A robot's link swings in a fork on a pin that enters from one side only, and this part must carry the pin's other end and set the preload of the link's two tapered roller bearings. Measured from the link's middle plane, the fork's lug has a 50 mm bore from 40 to 73 mm, the bearing's 40 mm inner ring ends at 28 mm, a 50 mm lip seal in the link runs on this part from there to 36 mm, and the pin's last 20.5 mm, 36 mm thick, ends at 48 mm with an M12 thread 26 mm deep in its end. The lug takes up to 32 kN, the preload must be adjustable at assembly without the pin coming out, and 300 are needed a year in an oily press shop.

I turn the cap from C45 bar: every working face is round and can share one axis.

Its body is 49.96 mm across; it carries the seal's lip and fills the lug, where 32 kN on 50 × 33 mm is 19 MPa. A socket of 36 mm, 20.5 mm deep, takes the pin's end and leaves a 7 mm wall. The rim of that wall is the nose that pushes on the bearing's inner ring.

The pin's end meets the socket's floor, so the M12 screw clamps cap to pin and doesn't load the bearings. The nose alone decides the preload, and the fitter faces it to suit. With a socket of 20 mm it would end level with the ring at 28 mm, and facing could only slacken the bearings, so I make the nose 0.5 mm longer than that. The chamfer round its outside is 2 mm: facing could take off one of 0.5 mm, and a sharp edge would go in through the seal's lip. A 60 mm flange, 3.5 mm thick, stands outside the lug, 0.5 mm clear of it. Without that gap it would touch the lug just as the pin's end meets the floor, so a fork milled slightly wide would hold the cap off the pin. The screw's head sits in a 20 mm counterbore 13 mm deep, so nothing sticks out, with 16 mm of steel under it.

CAD program (FreeCAD, mm):

```python
"""Pin cap. z = 0 is the link's middle plane; the cap lies below it, with its nose up, so the brief's distances are negative here."""

import FreeCAD as App
import Part
from FreeCAD import Vector

LEAD_IN = 0.5
SLIP = 0.04
CLEAR = {3: 3.4, 4: 4.5, 5: 5.5, 6: 6.6, 8: 9, 10: 11, 12: 13.5, 16: 17.5, 24: 25}


def half_section(points):
    """The face through (radius, z) points, to be revolved about Z."""
    corners = [Vector(r, 0, z) for r, z in points]
    return Part.Face(Part.makePolygon(corners + corners[:1]))


EYE_HALF = 36
FORK_OUT = 73
FORK_BORE = 50
CONE_FACE = EYE_HALF - 8  # the outer faces of the link's bearings
CAP_SOCKET = 20  # from the bearing's outer face to the pin's end
NOSE_STOCK = 0.5  # on the nose, for the fitter to face off
NOSE_LEAD_IN = 2  # for the seal's lip; enough of it is left after facing
FLANGE_GAP = 0.5  # between flange and lug, so that the cap meets the pin first

start = -FORK_OUT - 4
shoulder = -FORK_OUT - FLANGE_GAP
end = -CONE_FACE + NOSE_STOCK
head_seat = start + 13
socket_floor = head_seat + 16

flange_r = 60 / 2
nose_r = (FORK_BORE - SLIP) / 2
head_r = 20 / 2
hole_r = CLEAR[12] / 2
socket_r = 36 / 2

outer = [
    (flange_r - LEAD_IN, start),
    (flange_r, start + LEAD_IN),
    (flange_r, shoulder - LEAD_IN),
    (flange_r - LEAD_IN, shoulder),
    (nose_r, shoulder),
    (nose_r, end - NOSE_LEAD_IN),  # the nose's chamfer
    (nose_r - NOSE_LEAD_IN, end),
]
inner = [
    (head_r + LEAD_IN, start),
    (head_r, start + LEAD_IN),
    (head_r, head_seat),
    (hole_r + LEAD_IN, head_seat),
    (hole_r, head_seat + LEAD_IN),
    (hole_r, socket_floor - LEAD_IN),
    (hole_r + LEAD_IN, socket_floor),
    (socket_r, socket_floor),
    (socket_r, end - LEAD_IN),
    (socket_r + LEAD_IN, end),
]

result = half_section(outer + inner[::-1]).revolve(Vector(0, 0, 0), Vector(0, 0, 1), 360)
Part.show(result)
```
